Two limit switches, their diodes and the wires between them have to go into the side channel of an aluminium track as one pre-wired unit. Length is measured from the track's root, width from the channel's inner edge.

The channel is 14.2 mm wide and 8.4 high inside. It is open toward the inner edge, where the carriage's cam passes, and can be entered only from the track's ends; the track is 435.5 long. The switches measure 20 x 9.5 x 6.4, lie flat with plungers toward the cam, and have two 2.4 mm holes, 9.5 apart and 6.6 behind their front. Their centres belong at 32.5 and 404.5, fronts at the inner edge. The channel's roof has a countersunk 2.5 mm hole at 46, 2.5 mm from the inner edge, and a bead that hangs 1.2 mm down just in front of that edge, along the whole track.

Terminals are live at 24 V, so whatever carries them must insulate and meet UL 94 V-0. 20,000 a year.

Wiring inside a closed channel is hopeless, so the carrier is a tray that gets filled and soldered on the bench and then slides in from the end.

It is 424 mm long, 14 wide and 8 high, with 1.4 mm walls, which leaves 0.4 mm in the channel's height. The floor keeps terminals and solder off the aluminium below, and the rear wall does so at the back. ABS meets the fire rule in a grade that is listed V-0 at 1.2 mm, to which the walls thin at their rims; many grades are listed only from 1.5 mm up. It moulds flat and stiff enough for a strip this long.

Each switch drops over two pegs of 2.2 mm. They fix its place along the track, and with it the point where the drive stops. The front wall is cut away there over the switch's length, so the plunger reaches the cam.

A post at 46 mm takes one 2.2 mm thread-forming screw through the track's hole. Over the rest of the length, the roof's bead keeps the front wall from coming out of the channel. As drawn, the post's hole runs 0.4 mm into the floor and leaves 1 mm there, too thin for a listing at 1.2 mm. It must end at the floor's top, 1.4 mm up; an 8 mm screw, flush in the 1.8 mm roof, ends 1.8 mm up and still clears it. All walls lean slightly, and the tray leaves a simple two-part mould.

CAD program (CadQuery, mm):

```python
"""Switch carrier. A tray for switches, diodes and wires; x = 88 is the track's root, y = 0 its front, z = 0 its underside"""

from math import cos, radians, sin, tan
import cadquery as cq

STROKE = 333
COAST = 1
CARRIER_SCREW_AT = (134, 24.5)
CARRIER_SCREW_D = 2.2
CARRIAGE_X = 142.5
CAM_HALF = 18
CAM_ANGLE = 30
CARRIER_FROM, CARRIER_TO, CARRIER_Y, CARRIER_W, CARRIER_H, CARRIER_WALL = 88, 512, 22, 14, 8, 1.4
SWITCH_L = 20
SWITCH_HOLES = 9.5
SWITCH_HOLE_Y = 6.6
PEG_D = 2.2
PLUNGER_X = 2.5
PLUNGER_R = 1.2
PLUNGER_TRIP = 10.5
PLUNGER_HOME = 8
PLUNGER_PARK = PLUNGER_TRIP - COAST * tan(radians(CAM_ANGLE))
SWITCH_Y = CARRIER_Y + SWITCH_HOLE_Y
CAM_Y = SWITCH_Y - (PLUNGER_TRIP + PLUNGER_HOME) / 2  # half way through the overtravel: 1.25 each way for play and scatter
CAM_REACH = CAM_HALF + (PLUNGER_R - (SWITCH_Y - PLUNGER_PARK + PLUNGER_R - CAM_Y) * cos(radians(CAM_ANGLE))) / sin(radians(CAM_ANGLE))
SWITCH_XS = [CARRIAGE_X - CAM_REACH - PLUNGER_X, CARRIAGE_X + STROKE + CAM_REACH - PLUNGER_X]


def turned(profile):
    """A solid of revolution from (radius, place along the axis) points."""
    return cq.Workplane("XZ").polyline(profile).close().revolve(360, (0, 0), (0, 1))


screw = (CARRIER_SCREW_AT[0], CARRIER_SCREW_AT[1] - CARRIER_Y)
lean = 0.1
wall = [(0, 0), (lean, CARRIER_H), (CARRIER_WALL - lean, CARRIER_H), (CARRIER_WALL, CARRIER_WALL)]
carrier = (
    cq.Workplane("YZ", origin=(CARRIER_FROM, 0, 0))
    .polyline([(CARRIER_W - y, z) for y, z in wall] + wall[::-1])
    .close()
    .extrude(CARRIER_TO - CARRIER_FROM)
)

window = SWITCH_L / 2 + 0.3
peg = PEG_D / 2
for x in SWITCH_XS:
    carrier = carrier.cut(
        cq.Workplane("XZ", origin=(x, 2 * CARRIER_WALL, CARRIER_WALL))
        .polyline([(-window, 0), (window, 0), (window + 0.4, CARRIER_H), (-window - 0.4, CARRIER_H)])
        .close()
        .extrude(3 * CARRIER_WALL)
    )
    for dx in (-SWITCH_HOLES / 2, SWITCH_HOLES / 2):
        carrier = carrier.union(
            turned([(0, 0), (peg, 0), (peg, 4), (peg - 0.4, 5), (0, 5)])
            .translate((x + dx, SWITCH_HOLE_Y, CARRIER_WALL))
        )

carrier = carrier.union(
    turned([(0, 0), (2.3, 0), (2.2, CARRIER_H), (0, CARRIER_H)]).translate((*screw, 0))
).cut(
    cq.Workplane("XY", origin=(*screw, 0.7 * CARRIER_WALL)).circle(0.4 * CARRIER_SCREW_D).extrude(CARRIER_H)
)

result = carrier
```
